At the rear of a robot's elbow this cover shields three motors from dust, knocks and splashes, comes off for service, must be earthed, and is needed 1,000 times a year. From the elbow's axis (x forward, y left, z up, mm) it continues the painted cast housing flush from a slanting seam with corners at (61, 108, 268), (−85, 108, 132), (−85, 60, 132), (−106, 41, 113), (−127, −200, 93), (−34, −198, 180) and (61, −122, 268); a cast lip, 9 inside that outline, stands 25 past the seam, with M6 threads 10 past it, two on the left at z = 240 and 178 and three at the rear at y = 24, −62 and −148. The motors and their plugs fill the room back to x = −75, from y = 92 to −93 and up to z = 249, with cables behind them, and the first thread sits in a solid pad 5 inside the outline.

The hood has to carry on the slanted faces of a cast housing, so I cast it too, in sand, in A356, with 5 mm walls. It carries no load, and light metal suits a place so far out on the arm.

Neither the lip nor the hood is machined at the seam. The 5 mm wall leaves 4 mm to the lip, which takes up the scatter of both castings and has room for a foam strip. Four of the holes are 12 mm, for rubber bushes that bridge the gap and let the hood find its place.

The fifth, at the pad, is 7 mm. There the screw clamps the wall onto solid metal. A spot face, 14 mm across and 1.5 mm deep, gives a toothed washer a flat seat through which it earths the hood.

Behind the plugs the hood is drawn out well beyond x = −75, so the cables can turn there.

The model, in CadQuery:

```python
"""Elbow hood."""

import cadquery as cq

COVER_WALL = 5
COVER_SCREW = 10
COVER_BUSH = 12
EARTH_SEAT = (14, 1.5)  # the spot face under the contact washer
BOX_FRONT = 110
BOX_TOP = 268
BOX = [(108, 132), (108, BOX_TOP), (-122, BOX_TOP), (-239, 132), (-239, 62), (-10, 62), (60, 132)]
BOX_REAR = ((-103, 104, 121), (-0.67, 0.12, -0.73))  # facets: a point and the way each looks
BOX_FACETS = [BOX_REAR, ((-66, 104, BOX_TOP), (-0.52, -0.06, 0.85)), ((-174, -77, 183), (-0.52, -0.62, 0.58)), ((BOX_FRONT, -180, 150), (0.5, -0.86, 0))]
HOOD_SEAM = ((52, 0, 260), (-0.68, 0, 0.73))


def facet(point, looks, offset=0):
    return cq.Workplane(cq.Plane(point, normal=looks)).workplane(offset=offset)


def beyond(point, looks, inset):
    """All that lies in front of a facet moved inward."""
    return facet(point, looks, -inset).rect(2000, 2000).extrude(1000)


def elbow_box(inset):
    outline = cq.Workplane("YZ", origin=(-260, 0, 0)).polyline(BOX).close()
    if inset:
        outline = outline.offset2D(-inset, "intersection")
    box = outline.extrude(BOX_FRONT + 40 + 260)
    for side in BOX_FACETS:
        box = box.cut(beyond(*side, inset))
    if not inset:
        box = box.edges().filter(lambda e: e.Center().x < BOX_FRONT + 39).fillet(7)
    return box


def crossing(a, b, c):
    """The point where three planes meet."""
    bc, ca, ab = b.zDir.cross(c.zDir), c.zDir.cross(a.zDir), a.zDir.cross(b.zDir)
    total = bc * a.origin.dot(a.zDir) + ca * b.origin.dot(b.zDir) + ab * c.origin.dot(c.zDir)
    return total * (1 / a.zDir.dot(bc))


def hood_screws():
    """Two on the hood's left side and three on its rear."""
    seam = facet(*HOOD_SEAM, COVER_SCREW).plane
    left, rear = cq.Plane((0, BOX[0][0], 0), normal=(0, 1, 0)), facet(*BOX_REAR).plane
    crossings = [(left, cq.Plane((0, 0, z), normal=(0, 0, 1))) for z in (240, 178)]
    crossings += [(rear, cq.Plane((0, y, 0), normal=(0, 1, 0))) for y in (24, -62, -148)]
    return [cq.Workplane(cq.Plane(crossing(wall, seam, third), normal=wall.zDir)) for wall, third in crossings]


def hood_body(inset):
    return elbow_box(inset).intersect(beyond(*HOOD_SEAM, inset))


def hood_room():
    corner = cq.selectors.NearestToPointSelector((BOX_REAR[0][0], *BOX[-1]))
    return hood_body(COVER_WALL).edges("|X").edges(corner).fillet(12)


hood = hood_body(0).cut(hood_room())

earth, *screws = hood_screws()
hood = hood.copyWorkplane(earth).cboreHole(7, *EARTH_SEAT, COVER_WALL + 1)
for screw in screws:
    hood = hood.copyWorkplane(screw).hole(COVER_BUSH, COVER_WALL + 1)

result = hood
```
